- Ground plate of a 5 t hydraulic toe jack. It carries the ram unit and reaches under the load so that the jack cannot tip.
- Datum: ram axis, x towards the load, floor at z = 0.
- On top stands a cast block, x −105 to 72, y ±58.5, with an ear out to y 67.5 between x −94 and −22. It needs support round its edge only.
- Two ribs, 9.5 thick and 33 high, stand on it at y ±63 to ±72.5, x 35 to 105. Carrying hoops stand at y ±86.5, with feet at x −2.5 and 72.5.
- The lifting toe, 82.6 wide, comes down to 1 mm above the floor between x 78 and 165.5.
- Everything ahead of x = 109 must enter a 25 mm gap.
- Load: 49 kN at x = 137.5, and 1.5 times that in proof. The rated load may also act at the toe's tip.
- Width at most 220 mm; mass matters, as the jack is carried.
- Hard floors, wet yards. 1,500 a year.

The toe has to sink to the floor, so the plate is a fork. Its gap is 87 mm wide, 2.2 mm clear on each side of the toe, and starts at x = 76. The legs end at x = 171, beyond the toe's tip.

S355 plate is cut to outline and its top faced to 24.5 mm, because the legs must enter 25 mm and rolled plate varies. Each leg is 51.5 mm wide. With the ribs, which are 30 mm high there, the fork's root bears about 217 MPa under the rated load, and 326 in proof. With the rated load at the toe's tip it bears 316. Ahead of the ribs the bare legs bear 49 kN × 32.5 mm / 10,300 mm³ = 155 MPa.

Mass comes off where the block needs no support. A 100 × 80 mm window under it saves 1.5 kg and leaves at least 13 mm of seat at its edge. The rear tapers from 190 to 119 mm, close to the block's width. All corners are rounded, those at the fork's root to 5 mm. Paint follows welding.

CAD program (OpenSCAD, mm):

```openscad
// Base.

$fn = 96;

BASE_T = 24.5;  // faced, so that the legs enter a 25 gap
BASE_W = 190;
BASE_REAR_W = 119;
BASE_REAR = -110;
BASE_KINK = -12;
BASE_FRONT = 171;
FORK_W = 87;
FORK_ROOT = 76;
WINDOW_X = -42;  // lightens the base under the valve block
WINDOW_L = 100;
WINDOW_W = 80;
WINDOW_R = 20;

// x, y, corner radius
side = [
    [BASE_REAR, BASE_REAR_W / 2, 12],
    [BASE_KINK, BASE_W / 2, 30],
    [BASE_FRONT, BASE_W / 2, 12],
    [BASE_FRONT, FORK_W / 2, 14],
    [FORK_ROOT, FORK_W / 2, 5],
];

function xy(p) = [p[0], p[1]];
function unit(v) = v / norm(v);

// Arc of radius r that rounds corner p between its neighbours a and b
function corner(a, p, b, r) =
    let (
        u = unit(a - p),
        v = unit(b - p),
        half = acos(u * v) / 2,
        centre = p + unit(u + v) * r / sin(half),
        start = p + u * r / tan(half) - centre,
        from = atan2(start[1], start[0]),
        turn = sign(u[1] * v[0] - u[0] * v[1]) * (180 - 2 * half),
        steps = ceil($fn * abs(turn) / 360)
    )
    [for (i = [0:steps])
        centre + r * [cos(from + turn * i / steps), sin(from + turn * i / steps)]];

module rounded_polygon(points) {
    n = len(points);
    polygon([
        for (i = [0:n - 1])
            each corner(
                xy(points[(i + n - 1) % n]),
                xy(points[i]),
                xy(points[(i + 1) % n]),
                points[i][2]
            )
    ]);
}

module base() {
    rounded_polygon(concat(
        [for (p = side) [p[0], -p[1], p[2]]],
        [for (i = [len(side) - 1:-1:0]) side[i]]
    ));
}

module window() {
    translate([WINDOW_X, 0])
        offset(r = WINDOW_R)
            square([WINDOW_L - 2 * WINDOW_R, WINDOW_W - 2 * WINDOW_R], center = true);
}

linear_extrude(height = BASE_T)
    difference() {
        base();
        window();
    }
```
